A camera rides on top of a space robot's tool and makes a hump in its thermal blanket. This panel covers the hump. One is needed a year.

- Datum: the tool's axis, and the face of the joint behind it.
- The camera is 52 mm wide, runs from 42 to 150 mm ahead of the face, and reaches 101 mm above the axis.
- Side panels of 3 mm blanket, layers of film in a skin of glass cloth, end 75 mm above the axis. Their edges lie about 65 mm out at the rear and about 80 mm farther forward.
- The next panel begins 190 mm ahead of the face and is about 119 mm high there.
- Behind, a sleeve of 168 mm outside diameter begins 12 mm behind the face. The tool and this panel turn relative to the sleeve, and the panel must not touch it.
- The panel must come off by hand, for access to the camera.

Flat cloth cannot follow a hump that curves both ways, and film and glass cloth do not stretch. The panel is therefore darted and sewn on a form, and trimmed there at its seams. One form for one panel is simple to make. The blanket is 3 mm thick, like its neighbours, so the laced edges meet flush.

Insulation works poorly where it is pressed against what it covers. The crown is therefore shaped to stay free of the camera: at its lowest over the housing it is 126 mm high outside, which leaves 22 mm above the camera, and still over 10 mm at its upper corners.

The long seams lie 75 mm above the axis, below the camera's top. With the hood unlaced, the camera stands open from above while the side panels stay on.

At the rear the hood runs to 26 mm behind the joint's face. It overlaps the sleeve by 14 mm, with over 10 mm of air between them, so the joint turns freely and no gap looks straight in from the side. From behind, the ring of air stays open, 12 to 15 mm wide. Heat leaves and sunlight enters there, so the tool's heat balance must count it.

CAD program (CadQuery, mm):

```python
"""Camera hood. The top panel of the tool's blanket."""

import math
import cadquery as cq


def evenly(count, first=0):
    return [first + 360 * k / count for k in range(count)]


def polar(radius, angle):
    return radius * math.cos(math.radians(angle)), radius * math.sin(math.radians(angle))


HEAD_Z = 232
CLOTH_T = 3
TOOL_ROWS = [(-26, 96, -98, 102, 0, 2, 2, 0.2), (-2, 101, -101, 114, 0, 2, 2, 0.6), (28, 104, -103, 136, 0, 2, 2, 0.9), (97, 105, -105, 126, 0, 2, 2, 0.9), (166, 104, -103, 135, 0, 2, 2, 0.9),
             (198, 102, -100, 113, 0, 2, 2, 0.4), (HEAD_Z, 98, -98, 99, 0, 2, 2, 0)]
TOOL_SEAM_Z = 190
HOOD_SEAM = 75  # above the tool's axis: the lengthwise seam at the foot of the camera's hood


def smooth(rows, step=10):
    """Rows at even steps, on curves that pass through the given ones and never overshoot them."""
    rates = [[(v - u) / (b[0] - a[0]) for u, v in zip(a, b)] for a, b in zip(rows, rows[1:])]
    slopes = [rates[0], *([2 * p * q / (p + q) if p * q > 0 else 0 for p, q in zip(a, b)] for a, b in zip(rates, rates[1:])), rates[-1]]
    count, out = round((rows[-1][0] - rows[0][0]) / step), []
    for i in range(count + 1):
        x = rows[0][0] + (rows[-1][0] - rows[0][0]) * i / count
        k = max(n for n in range(len(rows) - 1) if rows[n][0] <= x)
        h = rows[k + 1][0] - rows[k][0]
        t = (x - rows[k][0]) / h
        out.append([(1 + 2 * t) * (1 - t) ** 2 * a + t * (1 - t) ** 2 * h * p + t * t * (3 - 2 * t) * b + t * t * (t - 1) * h * q for a, b, p, q in zip(rows[k], rows[k + 1], slopes[k], slopes[k + 1])])
    return out


def section_point(row, angle):
    x, half, bottom, top, mid, below, above, facets = row
    cos, sin = polar(1, angle)
    power, high = (above, top - mid) if sin > 0 else (below, mid - bottom)
    reach = (abs(cos) ** power + abs(sin) ** power) ** (-1 / power) * (1 - facets * 0.03 * (1 - math.cos(math.radians(8 * angle))))
    return cq.Vector(x, half * reach * cos, mid + high * reach * sin)


def lofted(rows, wall):
    """A smooth solid along x through the rows, or the room inside a blanket of that shape."""
    rows, sections = smooth(rows), []
    for k, row in enumerate(rows):
        points = []
        for angle in evenly(32, 180 / 32):
            around = section_point(row, angle + 1) - section_point(row, angle - 1)
            along = section_point(rows[min(k + 1, len(rows) - 1)], angle) - section_point(rows[max(k - 1, 0)], angle)
            outward = cq.Vector(0, around.z, -around.y).normalized()
            points.append(section_point(row, angle) - outward * (wall * math.hypot(1, along.dot(outward) / along.x)))
        edge = cq.Edge.makeSpline(points, periodic=True, parameters=list(range(33)))
        sections.append(cq.Wire.assembleEdges([edge]))
    return cq.Workplane(obj=cq.Solid.makeLoft(sections))


def run_on(rows):
    """The rows, carried on unchanged past either end."""
    return [(rows[0][0] - 10, *rows[0][1:]), *rows, (rows[-1][0] + 10, *rows[-1][1:])]


start, end = TOOL_ROWS[0][0], TOOL_SEAM_Z
outside, room = lofted(run_on(TOOL_ROWS), 0), lofted(run_on(TOOL_ROWS), CLOTH_T)
hood = (
    cq.Workplane("XY", origin=(start, 0, HOOD_SEAM))
    .box(end - start, 400, 200, centered=(False, True, False))
    .intersect(outside)
    .cut(room)
)

result = hood
```
